A disposable 50 mL polypropylene sample tube needs a screw closure that seals without help from the user's strength. Measured down from the tube's rim, the neck is 30.0 mm outside for 11.2 mm, with a right-hand, single-start 32 x 3 mm thread from 2 to 8 mm. The bore is 27.64 mm at 3.2 mm down, and flares by 0.4 mm a side over the top 2 mm.

The closure may rise 2 mm above the rim, must end before the top volume mark 13 mm below it, and must clear its neighbours at 36 mm pitch. It holds 0.3 bar, vents before the thread lets go, opens in a gloved hand and survives 1.1 N m. It touches the sample, goes to -80 °C, and is never autoclaved. We need ten million a year, at the lowest cost.

One moulding does the sealing, since a separate liner would add ten million pieces. High-density polyethylene is soft enough to seal against polypropylene and stays tough in the freezer.

A lip 0.7 mm thick hangs 4 mm below the roof. Its bead, 27.99 mm across, is squeezed 0.35 mm by the bore and leaves it after 2.1 mm of lift, while thread still holds. In the cold the cap shrinks more than the neck and the lip loosens, so a 30.0 mm land grips the rim from outside. The rim stops on the roof.

The roof is 1.3 mm thick. It steps down under the gate's dimple to keep that thickness. The skirt is 1.0 mm at the thread; 1.1 N m pulls about 210 N through it, or 2 MPa.

Eighty drafted ribs give grip inside a 35 mm diameter, 1 mm clear of the next cap when both tubes stand centred. In the mould a centre pin draws first, so the lip can bend inward and free its bead.

The part in FreeCAD (millimetres):

```python
"""Cap, mouth down: z = 0 is its open end, and the tube's rim meets the roof at z = 11.2.

neck_z, rim_z, thread_top and thread_low are heights above the tube's tip, which lies 113.7 below its rim.
"""

import math
import FreeCAD as App
import Part
from FreeCAD import Vector

height = 115
barrel_d = 29.3
neck_d = 30
wall = 0.9  # under the neck
bore_draft = 0.5  # degrees a side; the tube's bore narrows downward
thread_d = 32
pitch = 3
turns = 2
pilot = 2  # plain neck above the thread
flank = 0.6  # run-out at the thread's end by the roof
cap_d = 35
cap_h = 12.5
band_h = 1.3
skirt_d = 34.2
draft = 0.6
top_r = 1.5
ribs = 80
rib_r = 0.42
rib_out = 0.38
recess_d = 32.7
recess_h = 0.6
throat_d = 32.2
roof = 1.3
plug_h = 4
plug_t = 0.7
bead_w = 1.6
squeeze = 0.175  # a side, 0.35 on the diameter
plug_play = 0.1  # between the lip's waist and the bore
root_r = 0.4
land_h = 1
edge_r = 0.2
inside_r = 0.5
dimple_d = 3.5
dimple_h = 0.4
neck_z = height - cap_h
rim_z = height - roof
roof_z = cap_h - roof
thread_top = rim_z - pilot
thread_low = thread_top - turns * pitch
taper = math.tan(math.radians(bore_draft))


def bore_r(z):
    """Radius of the bore at a height above the tip."""
    return barrel_d / 2 - wall + (z - neck_z) * taper


bead_drop = plug_h - bead_w / 2
seat_r = bore_r(rim_z - bead_drop)
waist_r = seat_r - plug_play
lip_r = waist_r - plug_t


def rounded(points, radii):
    """Edges of a section along these points, with a fillet at each corner that has a radius."""
    places = [Vector(x, 0, z) for x, z in points]
    edges = []
    start = places[0]
    for i in range(1, len(places) - 1):
        corner = places[i]
        end = after = corner
        radius = radii.get(points[i])
        if radius:
            back = (places[i - 1] - corner).normalize()
            ahead = (places[i + 1] - corner).normalize()
            half = back.getAngle(ahead) / 2
            reach = radius / math.tan(half)
            end = corner + back * reach
            after = corner + ahead * reach
            middle = corner + (back + ahead).normalize() * (radius / math.sin(half) - radius)
        edges.append(Part.LineSegment(start, end).toShape())
        if radius:
            edges.append(Part.Arc(end, middle, after).toShape())
        start = after
    edges.append(Part.LineSegment(start, places[-1]).toShape())
    return edges


def dimple(z, inward):
    """Outline of a gate's recess in the face at z, from the axis outward."""
    sunk = z + inward * dimple_h
    return [(0, sunk), (dimple_d / 4, sunk), (dimple_d / 2, z)]


lean = math.tan(math.radians(draft))
top_edge = (skirt_d / 2 - (cap_h - band_h) * lean, cap_h)
recess = (recess_d / 2, recess_h), (recess_d / 2, 0)
lip_roots = (waist_r, roof_z), (lip_r - plug_h * lean, roof_z)
land = (neck_d / 2, roof_z), (neck_d / 2, roof_z - land_h)
thread_end = (thread_d / 2, roof_z - land_h - flank)
rib_h = cap_h - top_r - band_h
rib_end = (rib_r - (rib_h + rib_r) * lean, rib_h)
section = rounded(
    [(0, -rib_r), (rib_r, -rib_r), rib_end, (0, rib_h), (0, -rib_r)],
    {rib_end: 0.9 * rib_end[0]})
rib = Part.Face(Part.Wire(section)).revolve(Vector(0, 0, 0), Vector(0, 0, 1), 360)

# From the plug's waist along the roof, down the land and thread to the stepped mouth, up the band and skirt,
# over the top, and under the gate's dimple back to the plug's nose; the bead closes it
outline = [
    (waist_r, roof_z - plug_h + bead_w), lip_roots[0], *land, thread_end,
    (thread_d / 2, thread_low - neck_z), (throat_d / 2, recess_h), *recess,
    (cap_d / 2, 0), (cap_d / 2 - band_h * lean, band_h), (skirt_d / 2, band_h), top_edge,
    *reversed(dimple(cap_h, -1)), *dimple(roof_z, -1), lip_roots[1],
    (lip_r, roof_z - plug_h), (waist_r, roof_z - plug_h)]
section = rounded(outline, {
    top_edge: top_r,
    recess[0]: edge_r, recess[1]: edge_r, land[0]: edge_r,
    lip_roots[0]: root_r, lip_roots[1]: root_r,
    land[1]: inside_r, thread_end: inside_r})
bead = Part.Arc(
    Vector(waist_r, 0, roof_z - plug_h),
    Vector(seat_r + squeeze, 0, roof_z - bead_drop),
    Vector(waist_r, 0, roof_z - plug_h + bead_w)).toShape()
cap = Part.Face(Part.Wire(section + [bead])).revolve(Vector(0, 0, 0), Vector(0, 0, 1), 360)

# Grip ribs, leaning with the skirt
leaning = App.Placement(Vector(skirt_d / 2 + rib_out - rib_r, 0, 0), App.Rotation(Vector(0, 1, 0), -draft))
grip = []
for i in range(ribs):
    around = App.Placement(Vector(0, 0, band_h), App.Rotation(Vector(0, 0, 1), i * 360 / ribs))
    grip.append(rib.transformed((around * leaning).toMatrix()))
cap = cap.multiFuse(grip).removeSplitter()

result = cap
Part.show(result)
```
